Inside a refrigerator, removable wire shelves rest along their front and back edges. I need the support for one edge; the same piece must serve on both walls.

Datum is the plane on which the shelves lie. The front and back walls are 576.8 mm apart, and the shelves are 566 mm deep with an 8 mm rod round the edge. Three stand side by side and take up 940 mm. The back wall is flat for 944.8 mm between its curved corners. The front wall is solid only from 6 mm above the datum to 88 mm below it, because door openings lie above and below.

Each shelf carries 200 N, so one support carries 300 N. The walls are 0.6 mm stainless sheet. It is cold and wet in there, and wiped daily. 320 a year.

Pushed hard against one wall, a shelf leaves a 10.8 mm gap at the other. The seat must reach past that and still hold the 8 mm rod, so 20 mm is enough: 9.2 mm of overlap remains.

A stock stainless angle, 20 × 20 × 1.5 mm, gives this seat and a leg to weld to the wall. The leg hangs down, since the front wall has only 6 mm above the seat but 88 mm below it. Grade 304 matches the wall and resists the wet.

In the worst position the rod presses 13.3 mm out from the leg. The seat then bends at 300 / 940 × 13.3 / 0.375 = 11 MPa, which is very little.

The length is 940 mm, as long as three shelves, and it clears the curved corners by about 2 mm at each end. The only work is two square saw cuts, deburred so that they don't cut the hand that wipes them, then spot welding.

The part in CadQuery (millimetres):

```python
"""Ledge, drawn upside down: the shelves lie on the face z = 0, the wall is at y = 0, and the leg, which hangs down in use, rises to +z."""

import cadquery as cq

LEDGE, LEDGE_T, LEDGE_L = 20, 1.5, 940


def angle_section(leg, t):
    return [(0, 0), (leg, 0), (leg, t), (t, t), (t, leg), (0, leg)]


section = angle_section(LEDGE, LEDGE_T)
length = LEDGE_L

result = cq.Workplane("YZ").polyline(section).close().extrude(length / 2, both=True)
```
